Each of two servos moves a robot's head through a push rod. Your job is the rod between the two ball links.

With the head level, the ball centres are 150 mm apart. Each link is a plastic socket with an M4 thread that opens 21 mm from the ball's centre and is 11 deep, and a thin M4 nut, 2 high, locks it. We have to be able to trim the length at assembly, a few millimetres either way, to get the head level. The load swings between push and pull, 140 N at the worst. The rod can be seen inside the robot's collar, so it should be dark. Ten a year.

Push decides the rod. A 4 mm steel rod pinned 150 mm apart buckles at π² x 205,000 x 12.6 / 150² = 1.1 kN, eight times the 140 N. It is also the size of the sockets' thread, so plain bright bar serves without turning it down: sawn to length, threaded M4 at both ends and blackened.

The length is 126 mm, which puts each end 12 mm from its ball's centre. That gives 9 mm of thread in the plastic and leaves 2 mm of the socket's depth free, so the links can also be screwed closer together. Each end is threaded for 16 mm: 9 in the socket, 2 under the nut and 5 spare for trimming. The ends have 0.5 mm chamfers, so they start cleanly in the plastic.

The model, in FreeCAD:

```python
"""Neck rod."""

import FreeCAD as App
import Part
from FreeCAD import Vector

PIVOT_Z = 522  # the height of the upper ball's centre with the head level; CRANK_Z is the lower one's
LINK_THREAD = 12
CRANK_Z = 372
NECK_ROD_LONG = PIVOT_Z - CRANK_Z - 2 * LINK_THREAD

length = NECK_ROD_LONG

rod = Part.makeCylinder(4 / 2, length)
rod = rod.makeChamfer(0.5, [e for e in rod.Edges if isinstance(e.Curve, Part.Circle)])

result = rod
Part.show(result)
```
